- Carries the spray gear at the middle of a drone's boom.
- Datum: 11 mm below the boom's axis, at its middle; x along the boom, y forward. The clips' flat feet rest at this height, with M4 bolts at (±24, 16).
- Pump, 390 g, hangs below on rubber grommets for 8 mm holes in 2 mm sheet, at (±20, -42) and (±20, 44). Its feet span 52 mm in x; its ports reach x = ±38 from 47 mm down.
- Flow meter, 30 g, stands on top at (0, 82): M3 threads at x = ±17, and a 14 mm inlet that passes down through.
- Controller, 100 g, 60 x 44 mm, stands on top at (0, 126): M3 threads at x = ±22.
- Landings of 10 g; pump vibration; chemical mist.
- 200 a year.

Everything bolts to one level, so a flat sheet with holes does most of the work. The grommets ask for 2 mm. I laser it from 5052, which resists corrosion and bends round a 2 mm inside radius without cracking.

It is 76 mm wide and runs from y = -54 to 152, over the pump's rear feet and under the whole controller. The meter and controller overhang the clips: in a 10 g landing they bend it with about 1.3 N m, and the pump's front feet add 0.5, before plugs and hoses are counted. A flat strip would flap under that and the pump's shaking. So both long edges are bent down into lips 12 mm deep, which makes it over twenty times as stiff. The lips stand 72 mm apart inside, clear of the pump's feet, and end well above its ports.

The meter's inlet passes through a 16 mm hole. The clip bolts get 4.5 mm holes and the M3 screws 3.4 mm.

The model, in build123d:

```python
"""Pump bracket."""

from build123d import *

CLEARANCE = {3: 3.4, 4: 4.5, 5: 5.5}
CLIP_HOLE_Y = 16
BRACKET, BRACKET_WIDTH, BRACKET_SPAN, BRACKET_LIP, BRACKET_BEND = 2, 76, (-54, 152), 12, 2
BRACKET_CLIP_X = 24
PUMP_FEET = [(x, y) for x in (-20, 20) for y in (-42, 44)]
DAMPER = (12, 8, 5.5, 2.5)
METER_Y = 82
METER_HOLE = 16
METER_SCREW_X = 17
SPRAY_MODULE_Y = 126
SPRAY_SCREWS = [(-22, 0), (22, 0)]


def outline(corners, plane=Plane.XZ, ease=chamfer):
    """A closed outline. A corner with a third number is chamfered by it, or rounded with ease=fillet."""
    with BuildSketch(plane) as sketch:
        with BuildLine():
            Polyline(*[corner[:2] for corner in corners], close=True)
        make_face()
        for u, v, size in (corner for corner in corners if len(corner) == 3):
            ease(sketch.vertices().sort_by_distance((u, v, 0))[0], size)
    return sketch.sketch


def disc(d, plane, at=((0, 0),), bore=0):
    """Circles or rings on a plane."""
    with BuildSketch(plane) as sketch:
        with Locations(*at):
            Circle(d / 2)
            if bore:
                Circle(bore / 2, mode=Mode.SUBTRACT)
    return sketch.sketch


BRACKET_HOLES = [(CLEARANCE[4], [(-BRACKET_CLIP_X, CLIP_HOLE_Y), (BRACKET_CLIP_X, CLIP_HOLE_Y)]), (DAMPER[1], PUMP_FEET), (METER_HOLE, [(0, METER_Y)]),
                 (CLEARANCE[3], [(-METER_SCREW_X, METER_Y), (METER_SCREW_X, METER_Y)] + [(x, y + SPRAY_MODULE_Y) for x, y in SPRAY_SCREWS])]

out, inner = BRACKET_WIDTH / 2, BRACKET_WIDTH / 2 - BRACKET
with BuildPart() as bracket:
    extrude(outline([(-out, -BRACKET_LIP), (-inner, -BRACKET_LIP), (-inner, -BRACKET, BRACKET_BEND), (inner, -BRACKET, BRACKET_BEND), (inner, -BRACKET_LIP),
                     (out, -BRACKET_LIP), (out, 0, BRACKET_BEND + BRACKET), (-out, 0, BRACKET_BEND + BRACKET)], Plane.XZ.offset(-BRACKET_SPAN[0]), fillet),
            BRACKET_SPAN[1] - BRACKET_SPAN[0], dir=(0, 1, 0))
    for d, points in BRACKET_HOLES:
        extrude(disc(d, Plane.XY, points), -BRACKET, mode=Mode.SUBTRACT)

result = bracket.part
```
